The top of a benchtop spectrophotometer carries lid and display round the sample opening. Positions in mm right, back and up from the bench under the round front's centre:

- Display: glass 120×175×1.5, body 104×161×12 behind it, front edge at x 151, z 149. Readable standing; nothing above z 230.
- Two friction hinges, 0.45 Nm each, 10 round with 8 across flats: axis y 169.5, z 141.5, x 29 to 39 on each side.
- Lid: rests at z 126, side walls inside x ±71.7; its skirt closes the front of the opening. No daylight may enter.
- Shell: rim z 108, with a 1.3 mm lip that stands 2.8 high inside the top's outer wall. Drips must fall into its tub, whose back wall is at y 89.3, with a rebate 1.4 wide and 3 deep inside the rim.
- Tray: lifted out by a tab 65 wide at x 7.5, y 89, with fingers behind it, under a lip that reaches back to y 94 with its underside at z 123.
- Base pillars, z 112, each with a 3.5×13 tapping screw from below that goes 10 into the top: (-105, 36.5), (90, -60), (216, -53), (212, 236), (90, 238), (-130, 236).
- Lid switch, 5×19×5, kept dry, near the lid's magnet at (67.5, -66), z 126.4.
- 3,000 a year, wiped with 70% ethanol.

Display, hinges, light trap and drip edge all need shaped seats, so I mould them as one PC-ABS part with 3 mm walls.

The display tilts 13 degrees toward someone standing. Its rear edge is then at 149 + 175 x sin 13° = 188 mm; at 30 degrees it would be at 236 mm, over the limit. The glass lies flush on a ledge at least 6 mm wide around the opening for the body.

Each hinge sits in a socket with two flats, which take its torque. The socket runs through the knuckle's 3 mm end wall and a 2.2 mm bulkhead behind it, so the hinge is held at two places. Two slides core the sockets.

A rib rises 3 mm inside the lid's walls and blocks daylight from y 24 back. On the right the lid's wall also stands on the ledge from y -73 to 24, where light would get in through any gap under it, so the right-hand rib runs on forward to y -60, just short of the lid's magnet. From there forward it is the magnet's boss that stands behind the wall, 0.4 mm above the ledge. Below the opening a 1.2 mm lip hangs 2.8 mm into the rebate in the tub's rim, flush with the tub's wall, so water running down the wall goes on down into the tub. A sloping scoop, 69 mm wide, lies behind the tray's tab. With the lip's underside at z 123 there are only 7 mm between the lip and the slope, and a fingertip needs about 12 mm. The scoop can't go that much deeper, as the flash lamp lies 2 mm under it. So I ask the tray's designer for a tab that stands 8 mm higher from x 15 to its right end, with its lip's underside there at z 131, which gives 13 mm over a width of 24 mm, enough for a finger. Left of x 15 it must stay as low as it is: the cuvette, at x 3, is gripped by its front and back, out of the beam's way, and its back is only 8 mm from the tab. The lid switch goes under the 3 mm ledge, out of the wet. Six bosses meet the base's pillars.

The part in CadQuery (millimetres):

```python
"""Top."""

from math import cos, radians, sin, sqrt, tan
import cadquery as cq


def polar(r, angle):
    return r * cos(radians(angle)), r * sin(radians(angle))


def slope(angle):
    return tan(radians(angle))


def rect(x0, x1, y0, y1, r=0):
    return [(x0, y0, r), (x1, y0, r), (x1, y1, r), (x0, y1, r)]


WALL, LEAN, DRAFT = 3, 3, 1  # walls and laps inside
SEAM_Z = 36
BELT_Z = 108
DECK_Z = 131
PAD_Z = 134
NOSE_R, LAP, LAP_PLAY = 88, 3, 0.2
FLANKS = [polar(NOSE_R, 294), (235.5, -79, 12, 6000), (234, 257, 12, 1830), (-148, 257, 12, 3100), (-135, 18, 12)]
DECK = [(-40, 9.65), *FLANKS]
TOWERS, TOWER_Z = [(-105, 36.5), (90, -60), (216, -53), (212, 236), (90, 238), (-130, 236)], 112
TUB_Z = 61.5
BAY_X = 66.5
BAY = [(BAY_X, 81), (46, 88.5), (-30, 88.5), (-50, 79), (-54, 47)]
MOUTH = [(-75, 5), (-75, -100), (BAY_X, -100), *BAY]
DRIP_T, DRIP_ZONE = 1.2, [(-80, 22), (50, 22), (50, -68), (80, -68), (80, 100), (-80, 100)]  # the top's lip laps into the tub
SHELF_Z, LEDGE_Z, RIB_Z, SHELF_Y = 120, 126, 129, 136
SHELF = [(-66, -100), (BAY_X, -100), (BAY_X, SHELF_Y), (-66, SHELF_Y)]
RECESS = [(-81, -100), (75, -100), (75, 193), (-81, 193)]
SCOOP_X, SCOOP_W, SCOOP_Y, SCOOP_Z = 7.5, 69, 101.5, 111
PAD = [(-82, 22), (-82, 254), (-134, 250, 42, 2500), (-124, 25, 36)]
CONSOLE = [(76, -72, 45), (227, -70, 45), (227, 158, 12), (76, 158, 6)]
TILT = 13
SCREEN = cq.Plane((151, 54, 168.5), (1, 0, 0), (0, *polar(1, 90 + TILT)))
GLASS, PANEL = (120, 175, 1.5), (104, 161, 12)
HINGE_Y = 169.5
HINGE_Z = 141.5
KNUCKLE_R, KNUCKLE_X = 12.5, 39.5
BULKHEAD_X = 29
HINGE_D = 10
HINGE_FLATS = 8
LID_WALL = 2.5
LID_FRONT = -75.5


def plan(corners, z, grow=0):
    """The wire round an outline at the height z, grown outward by grow."""
    points = [cq.Vector(x, y, z) for x, y, *_ in corners]
    sides = []  # arc centre (or a point of the line), arc radius (or 0), way out
    for corner, a, b in zip(corners, points, points[1:] + points[:1]):
        out = (b - a).cross(cq.Vector(0, 0, 1)).normalized()
        r = corner[3] if len(corner) > 3 else 0
        centre = (a + b) * 0.5 - out * sqrt(r**2 - (b - a).Length ** 2 / 4) if r else a
        sides.append((centre, r, out))

    def way_out(side, p):
        centre, r, out = side
        return (p - centre).normalized() if r else out

    bends = []  # start, middle and end of each corner
    for i, corner in enumerate(corners):
        radius = corner[2] if len(corner) > 2 else 0
        depth = radius if radius else -grow
        before, after = sides[i - 1], sides[i]
        p = points[i]
        for _ in range(8):  # step to the point that lies this deep inside both sides
            m, n = way_out(before, p), way_out(after, p)
            e = before[1] - (p - before[0]).dot(m) - depth
            f = after[1] - (p - after[0]).dot(n) - depth
            det = m.x * n.y - m.y * n.x
            p = p + cq.Vector((e * n.y - f * m.y) / det, (f * m.x - e * n.x) / det, 0)
        if radius:
            r = radius + grow
            bends.append((p + m * r, p + (m + n).normalized() * r, p + n * r))
        else:
            bends.append((p, None, p))

    edges = []
    for i, side in enumerate(sides):
        a = bends[i][2]
        b, middle, c = bends[(i + 1) % len(bends)]
        centre, r, _ = side
        if r:
            top = centre + way_out(side, (a + b) * 0.5) * (r + grow)
            edges.append(cq.Edge.makeThreePointArc(a, top, b))
        else:
            edges.append(cq.Edge.makeLine(a, b))
        if middle is not None:
            edges.append(cq.Edge.makeThreePointArc(b, middle, c))
    return cq.Wire.assembleEdges(edges)


def drafted(corners, at, z0, z1, lean, inset=0, edge=0, roof=None):
    """A prism from z0 to z1 (or to a sloping roof) that has this outline at the height at, and narrows upward by lean."""
    wires = [plan(corners, z, (at - z) * slope(lean) - inset) for z in (z0, z1)]
    part = cq.Workplane(obj=cq.Solid.makeLoft(wires, True))
    if roof is not None:
        part = part.cut(cq.Workplane(roof).workplane(offset=-inset).rect(600, 600).extrude(200))
    if edge > max(inset, 0):
        part = part.faces(">Z").edges().fillet(edge - inset)
    return part


def boss(places, d, z_tip, z_root, lean=DRAFT):
    """Round bosses or core pins, d across at the tip, that widen toward the root."""
    length = abs(z_root - z_tip)
    way = cq.Vector(0, 0, 1 if z_root > z_tip else -1)
    pins = [
        cq.Solid.makeCone(d / 2, d / 2 + length * slope(lean), length, cq.Vector(x, y, z_tip), way)
        for x, y in places
    ]
    return cq.Workplane(obj=cq.Compound.makeCompound(pins))


def screen_prism(width, height, depth, below, above):
    """An upright prism through a rectangle that lies this deep under the screen's plane."""
    wire = cq.Workplane(SCREEN).workplane(offset=-depth).rect(width, height).val()
    wire = wire.translate(cq.Vector(0, 0, -below))
    return cq.Workplane(obj=cq.Solid.extrudeLinear(wire, [], cq.Vector(0, 0, below + above)))


def console(inset):
    return drafted(CONSOLE, DECK_Z, DECK_Z - 8, 210, 1.5, inset, 2.5, SCREEN).cut(
        screen_prism(GLASS[0] + 0.4 + 2 * inset, GLASS[1] + 0.8 + 2 * inset, GLASS[2] + inset, 0, 10)
    )


def knuckle(inset):
    r = KNUCKLE_R - inset
    flare = (HINGE_Z + r - SHELF_Z) * slope(3)
    rise = flare / (HINGE_Z - SHELF_Z)
    run = sqrt(1 - rise**2)
    foot = r + flare
    return (
        cq.Workplane("YZ")
        .moveTo(HINGE_Y - r * run, HINGE_Z + r * rise)
        .threePointArc((HINGE_Y, HINGE_Z + r), (HINGE_Y + r * run, HINGE_Z + r * rise))
        .lineTo(HINGE_Y + foot * run, SHELF_Z + foot * rise)
        .lineTo(HINGE_Y - foot * run, SHELF_Z + foot * rise)
        .close()
        .extrude(KNUCKLE_X + 2, both=True)
        .intersect(drafted(rect(-KNUCKLE_X, KNUCKLE_X, 140, 200), LEDGE_Z, SHELF_Z + 1, 170, DRAFT, inset))
    )


def scoop(inset):
    """Finger scoop behind the tray."""
    x0, x1 = SCOOP_X - SCOOP_W / 2, SCOOP_X + SCOOP_W / 2
    profile = (
        cq.Workplane("YZ")
        .polyline([(80, SCOOP_Z), (BAY[1][1] + 3, SCOOP_Z), (SCOOP_Y + 1.1, SHELF_Z + 1), (80, SHELF_Z + 1)])
        .close()
    )
    if inset:
        profile = profile.offset2D(inset, "arc")
    return profile.extrude(60, both=True).intersect(
        drafted(rect(x0, x1, 70, 120), SHELF_Z, 100, 130, -5, -inset)
    )


def top_body(inset):
    """The top's outside, or with an inset the room under it."""
    return (
        drafted(DECK, SEAM_Z, BELT_Z, DECK_Z - inset, LEAN, inset, 2.5)
        .union(drafted(PAD, DECK_Z, DECK_Z - 4, PAD_Z - inset, 10, inset, 1.5))
        .union(console(inset))
        .cut(drafted(RECESS, LEDGE_Z, LEDGE_Z - inset, 150, -1.5, -inset))
        .union(knuckle(inset))
        .cut(drafted(SHELF, TUB_Z, SHELF_Z - inset, 140, -DRAFT, -inset))
        .cut(drafted(MOUTH, TUB_Z, BELT_Z - 1, 140, -DRAFT, -inset))
        # the lid's front laps over this corner
        .cut(drafted(rect(BAY_X - 5, RECESS[1][0], -100, LID_FRONT + LID_WALL + 0.4), BELT_Z, BELT_Z - 1, 140, -LEAN, -inset))
        .cut(scoop(inset))
    )


def hinge_socket(length, play=0.16):
    plane = cq.Workplane("YZ", origin=(0, HINGE_Y, HINGE_Z))
    flats = plane.rect(HINGE_FLATS + play, HINGE_D + 1).extrude(length / 2, both=True)
    return (
        cq.Workplane("YZ", origin=(0, HINGE_Y, HINGE_Z))
        .circle((HINGE_D + play) / 2)
        .extrude(length / 2, both=True)
        .intersect(flats)
    )


def make_top():
    top = top_body(0).cut(top_body(WALL))

    # rebate for the shell's lip
    rebate = drafted(DECK, SEAM_Z, BELT_Z, BELT_Z + LAP, LEAN, WALL / 2).cut(
        drafted(rect(-89, 79, -100, 110), 0, 0, DECK_Z, 0)
    )
    top = top.cut(rebate)

    # drip lip: what runs down the bay's wall stays in the tub
    rim = (BELT_Z - TUB_Z) * slope(DRAFT)
    lip = (
        drafted(MOUTH, BELT_Z, BELT_Z - LAP + LAP_PLAY, BELT_Z, -DRAFT, -rim - DRIP_T)
        .cut(drafted(MOUTH, BELT_Z, BELT_Z - LAP, BELT_Z, DRAFT, -rim))
        .intersect(drafted(DRIP_ZONE, BELT_Z, BELT_Z - LAP - 1, BELT_Z + 1, -DRAFT))
    )
    top = top.union(lip)

    # light-trap rib inside the lid's walls; on the right it runs on forward, just short of the lid's magnet
    rib_plan = [(-69.3, 24), (50, 24), (50, -60), (70, -60), (70, SHELF_Y + 3.4), (-69.3, SHELF_Y + 3.4)]
    rib = drafted(rib_plan, LEDGE_Z, LEDGE_Z - 1, RIB_Z, DRAFT).cut(
        drafted(SHELF, TUB_Z, SHELF_Z, 140, -DRAFT)
    )
    top = top.union(rib)

    # post behind the lid's skirt
    top = top.union(drafted(rect(-79, -74, 15.5, 20, 1), BELT_Z, BELT_Z, LEDGE_Z - 0.5, DRAFT))

    # screw bosses and the hinges' bulkheads
    supports = boss(TOWERS, 7, TOWER_Z, 150, 0.5)
    for x in (-BULKHEAD_X - 2.2, BULKHEAD_X):
        supports = supports.union(drafted(rect(x, x + 2.2, 150, 190), HINGE_Z, HINGE_Z - 9, 160, -0.5))
    top = top.union(supports.intersect(top_body(WALL / 2)))

    return (
        top.cut(boss(TOWERS, 2.65, DECK_Z - 2.5, TOWER_Z, 0.5))
        .cut(hinge_socket(100))
        .cut(screen_prism(PANEL[0] + 2, PANEL[1] + 2, 3, 4, 4))
    )


result = make_top()
```
